- Bearing in the end eye of a hydraulic cylinder that swings a rock breaker.
- The pin is hardened and ground, 44.8 mm in diameter.
- The eye has a 60 mm bore and is 60 mm thick. A dust seal 5 mm deep goes in at each end, outside the bush.
- Grease comes out of the pin through one hole, 14 mm from the eye's middle, toward the pin's head.
- Worst load 206 kN, square to the pin; slow to-and-fro turning, never a full turn.
- Grit and rain get at the joint. It is greased by hand.
- Four in each machine, 160 a year.

Between the two seals 50 mm is left, and that is the bush's length. Take off the grease grooves and the chamfers, and 40 mm carries load: 206 kN over 45 × 40 mm is 114 MPa. That is a lot for bronze under shock, so I use 16MnCr5, case-hardened and ground, against the hardened pin. The movement is slow enough for steel on steel with grease.

The outside is 60.08 mm, a press fit in the eye. Pressing closes the 45 mm bore by about 0.05 mm and leaves about 0.15 mm of play on the pin.

Two grooves, 4 mm wide and 1.5 mm deep, lie 14 mm either side of the middle. The pin feeds only one of them, but with two the bush works whichever end goes in first. All four edges have 1 mm chamfers. It is turned, bored and grooved in one chucking, with 0.3 mm left on both diameters for grinding. Hardening distorts it a little, so the bore is ground after that, and then the outside on a mandrel in the bore, which makes the two run true.

CAD program (build123d, mm):

```python
"""Swing eye bush. Z runs along the pin from one end of the bush; the eye's middle is at z = 25."""

from types import SimpleNamespace
from build123d import *

MAIN_PIN, SWING_PIN = 80, 45  # the arm cylinders take the main size too
PRESS = 0.08
BUSH_WALL = 7.5
DUST_SEAL = 8
GREASE_GROOVE = 4
GREASE_OFFSET = {MAIN_PIN: 20, SWING_PIN: 14}  # the grease comes out so far from a pin's middle, square to its load
ARM_RAM = SimpleNamespace(bore=140, wall=15.5, rod=90, stroke=980, closed=1465, pin=MAIN_PIN, eye=70, eye_thick=90, neck=90, dust=DUST_SEAL,
                          cap=26, spigot=8, piston=100, gland=95, flange=45, ring=150, ring_d=215, taper=34, port=80, circle=180, screw=16, screw_length=70,
                          bolt=48, bolt_length=110, recess=(108, 32), socket=24, guide=(22, 25), seal=(55, 12), rod_guide=(20, 40), relief=30, lip=(7.5, 12), stop=50, cushion=0)
SWING_RAM = SimpleNamespace(bore=100, wall=10, rod=50, stroke=430, closed=762, pin=SWING_PIN, eye=46, eye_thick=60, neck=58, dust=5,
                            cap=55, spigot=6, piston=45, gland=69, flange=25, ring=72, ring_d=160, taper=13, port=40, circle=130, screw=12, screw_length=45,
                            bolt=24, bolt_length=70, recess=(40, -3), socket=16, guide=(16, 10), seal=(29, 10), rod_guide=(12, 30), relief=39, lip=(5, 8), stop=0, cushion=44)
WIPER_WIDTH = 7
WIPER_LAND = 3
CUSHION_PORT = 22
O_RING = 5
O_DEPTH = 4
STUB_HEIGHT = 18
SPOT_DEPTH = 2.5
PORT_WASHER = (30, 22.7, 2)
VALVE_THICK = 40
VALVE_NOSE = 150
PIPE_SOCKET = 12
for ram in (ARM_RAM, SWING_RAM):  # places along a cylinder, from its base pin
    ram.outer = ram.bore + 2 * ram.wall
    ram.floor = ram.neck + ram.cap + ram.spigot
    ram.face = ram.floor + ram.piston + ram.stroke + ram.gland
    ram.tube = ram.face - ram.ring - ram.neck - ram.cap
    ram.rod_length = ram.closed - ram.neck - ram.floor - ram.piston + ram.socket
    ram.base_port, ram.head_port = ram.neck + CUSHION_PORT if ram.cushion else ram.floor + 16, ram.face - ram.port
    ram.stub_top, ram.spot_face = ram.outer / 2 + STUB_HEIGHT, ram.ring_d / 2 - SPOT_DEPTH
    ram.valve_height, ram.banjo_height = ram.stub_top + PORT_WASHER[2], ram.spot_face + PORT_WASHER[2]
    ram.pipe_height = ram.valve_height + VALVE_THICK / 2
    ram.pipe_start = ram.base_port + VALVE_NOSE - PIPE_SOCKET
    ram.pipe = ram.head_port - 40 + PIPE_SOCKET - ram.pipe_start
    ram.rod_seal, ram.wiper = (ram.gland + ram.flange - 30, ram.lip[1]), ram.gland + ram.flange - WIPER_LAND - WIPER_WIDTH
    ram.o_ring, ram.rod_ring = ram.gland - 17, ram.piston - 11
    ram.rod_ring_bore = ram.rod + 2 * (O_DEPTH - O_RING)
    ram.bush = ram.eye_thick - 2 * ram.dust


def section_of(profile):
    """The half section of a round piece about Z, from (diameter, z) corners."""
    return Face(Wire.make_polygon([(d / 2, 0, z) for d, z in profile]))


def sleeve(outer, bore, length, edge=1):
    """Corners of a plain sleeve with its four edges chamfered."""
    return [(bore, edge), (bore + 2 * edge, 0), (outer - 2 * edge, 0), (outer, edge), (outer, length - edge), (outer - 2 * edge, length), (bore + 2 * edge, length), (bore, length - edge)]


def groove(surface, floor, start, width, ramp=0):
    return [(surface, start - ramp), (floor, start), (floor, start + width), (surface, start + width + ramp)]


def bush_profile(diameter, length, width):
    """With two grease grooves, one of which the pin feeds."""
    grooves = [c for s in (-1, 1) for c in groove(diameter, diameter + 3, (length - width) / 2 + s * GREASE_OFFSET[diameter], width)]
    return [*sleeve(diameter + 2 * BUSH_WALL + PRESS, diameter, length), *reversed(grooves)]


profile = bush_profile(SWING_PIN, SWING_RAM.bush, GREASE_GROOVE)

with BuildPart() as part:
    revolve(section_of(profile), Axis.Z)

result = part.part
```
